We weld 52 cells of size 21700 (21.2 x 70.5) into a block, and this piece grips one end of them all. Datum: first cell of the lowest row, on the piece's outer face.

Rows lie 19.92 apart, with cells every 23. They span x = 0 to 207, –11.5 to 264.5, 0 to 276, 11.5 to 264.5 and 184 to 253.

The opposite holder meets it 36.25 in from the outer face, on posts at (–14.8, 35.1), (161, 70.3), (279.3, 24.6) and (221.8, 4.7), with 2.9 x 13 screws driven from this side. Seven bus plates, 17 wide and up to 0.46 thick, lie on the outer face and are welded to each cell through it. They must not touch each other. A circuit board is screwed down at x = 46 and 138, on seats at height 76, 5 in from the outer face.

At 5 g the cells load this piece with 87 N. 30,000 a year.

Fifty-two pockets in one piece at this volume mean injection moulding, and PC-ABS V0 insulates and resists flame beside the cells.

The holder is 9 deep. Each pocket is 21.35 across at its seat and opens slightly, with a chamfered mouth so that all the cells can enter together. At 23 pitch this leaves 1.65 of wall at the seat. A 1 mm lip stops the cell, and a 16 mm window in it lets the weld through. Small cored holes between three cells keep the walls even.

Fences 0.5 high run between the bus plates with 0.3 to spare. They are taller than the 0.46 plates, so they locate them and keep them apart. The block's outer edge has no fence, so the first plate and the last two can slip outward and must be held against theirs while they are welded.

Four hollow posts reach the block's middle. The screw head sits deep inside on a 2.5 floor, so a 13 mm screw is enough. Two seats on the top edge carry 2.3 pilots for the board's screws.

The part in build123d (millimetres):

```python
"""Near holder. The first cell of the lowest row is at x = 68, y = 25; the outer face is at z = 0 and the posts point to -z."""

from itertools import combinations
from math import dist, radians, sin, tan
from build123d import *

UP, DOWN = (Align.CENTER, Align.CENTER, Align.MIN), (Align.CENTER, Align.CENTER, Align.MAX)
SIDES = NEAR, FAR = -1, 1
DRAFT, RIB_DRAFT, FIT = 1, 0.6, 0.3
WALL = 2.5
PILOT = 2.3
CLEAR = 3.2
WELL_D = 6.5
CELL_H = 70.5
BORE_D = 21.35
PITCH = 23
CELL_X, CELL_Z, ROW_SHIFT = 68, 25, (0, -0.5, 0, 0.5, 0)
LOBE_R, LIP, HOLDER_H, WINDOW_D, POST_R = 12.5, 1, 9, 16, 4.7
NICKEL_T = 0.3
COPPER_T = 0.46
BUS_W = 17
FENCE = 0.5
HOLDER_Y = CELL_H / 2 + LIP
BOARD_X = CELL_X + 4 * PITCH
BOARD_SEAT = 101
BOARD_HOLES = (4 * PITCH, 62.5)


def slope(degrees):
    return tan(radians(degrees))


def cone(d, height, draft=DRAFT, mode=Mode.ADD):
    """A drafted pin or hole, d across at its foot."""
    Cone(d / 2, d / 2 - height * slope(draft), height, align=UP, mode=mode)


def cell(row, k):
    return CELL_X + (k + ROW_SHIFT[row]) * PITCH, CELL_Z + row * PITCH * sin(radians(60))


GROUPS = [[cell(row, k) for row in range(4)] for k in range(10)]
GROUPS += [[cell(1, 10), cell(1, 11), cell(1, 12), cell(2, 10)], [cell(2, 11), cell(2, 12), cell(3, 10), cell(3, 11)], [cell(4, k) for k in range(8, 12)]]
CELLS = [c for group in GROUPS for c in group]
LEAD_TABS = {0: (cell(3, 0), (90, 103)), 13: (cell(4, 8), (232, 108))}  # root and tip: the leads are soldered clear of cells and holders
BUS_T = [COPPER_T if n in (0, 10, 12, 13) else NICKEL_T for n in range(len(GROUPS) + 1)]


def neighbours(cells, count=2):
    return [some for some in combinations(cells, count) if all(dist(a, b) < PITCH + 1 for a, b in combinations(some, 2))]


def valleys(out):
    """Four places round the block, each so far out from between two cells."""
    pairs = [(Vector(cell(*a)), Vector(cell(*b))) for a, b in (((1, 0), (2, 0)), ((3, 6), (3, 7)), ((2, 12), (1, 12)), ((1, 10), (0, 9)))]
    return [(a + b) / 2 + (b - a).normalized().rotate(Axis.Z, 90) * out for a, b in pairs]


POSTS = valleys(10.5)
CORNERS = [cell(*c) for c in ((0, 0), (0, 9), (1, 10), (1, 12), (2, 12), (4, 11), (4, 8), (3, 7), (3, 0), (1, 0))]


def board_pilots(reach=0):
    with BuildPart() as pilots:
        with Locations([Location((BOARD_X + s * BOARD_HOLES[0] / 2, BOARD_SEAT - 10, HOLDER_Y - BOARD_HOLES[1] / 2), (-90, 0, 0)) for s in SIDES]):
            Cylinder(PILOT / 2, 10 + reach, align=UP)
    return pilots.part


def holder(side, floor, hole):
    """A cell holder lying on its outer face; its posts meet the other's in the middle of the block."""
    with BuildPart() as part:
        with BuildSketch():
            Polygon(*CORNERS, align=None)
            with Locations(valleys(4)):
                Circle(4.5)
        extrude(amount=HOLDER_H)
        with Locations(CELLS):
            cone(2 * LOBE_R, HOLDER_H, RIB_DRAFT)
        with BuildSketch():  # fences that locate the bus plates and keep them apart
            Polygon(*CORNERS, align=None)
            offset(amount=3)
            for n in range(side == FAR, len(BUS_T), 2):
                add(bus_outline(n, BUS_W + 2 * FIT), mode=Mode.SUBTRACT)
        extrude(amount=FENCE, dir=(0, 0, -1))
        with BuildSketch(), Locations((BOARD_X, BOARD_SEAT)), GridLocations(BOARD_HOLES[0], 0, 2, 1):
            Rectangle(6, 13, align=DOWN[1:])  # seats for the board
        extrude(amount=HOLDER_H, taper=RIB_DRAFT)
        add(board_pilots(), mode=Mode.SUBTRACT)
        with Locations(POSTS):
            cone(2 * POST_R, HOLDER_Y, RIB_DRAFT)
            cone(WELL_D + 0.2, HOLDER_Y - floor, RIB_DRAFT, Mode.SUBTRACT)
            Cylinder(hole / 2, HOLDER_Y, align=UP, mode=Mode.SUBTRACT)
        with Locations([(*c, LIP) for c in CELLS]):
            cone(BORE_D, HOLDER_H - LIP, -RIB_DRAFT, Mode.SUBTRACT)
            Cylinder(WINDOW_D / 2, 2 * LIP, mode=Mode.SUBTRACT)
        with Locations([(*c, HOLDER_H) for c in CELLS]):  # lead-in for the cells
            Cone(BORE_D / 2, BORE_D / 2 + 0.55, 1.5, align=DOWN, mode=Mode.SUBTRACT)
        with Locations([sum(map(Vector, three), Vector()) / 3 for three in neighbours(CELLS, 3)]):
            cone(2.6, HOLDER_H, -RIB_DRAFT, Mode.SUBTRACT)
    return part.part


def bus_cells(n):
    return [c for group in GROUPS[max(n - 1, 0):n + 1] for c in group]


def bus_outline(n, width=BUS_W):
    with BuildSketch() as outline:
        for a, b in neighbours(bus_cells(n)) + ([LEAD_TABS[n]] if n in LEAD_TABS else []):
            SlotCenterPoint((Vector(a) + b) / 2, b, width)
    return outline.sketch


result = holder(NEAR, WALL, CLEAR).mirror(Plane.XY)
```
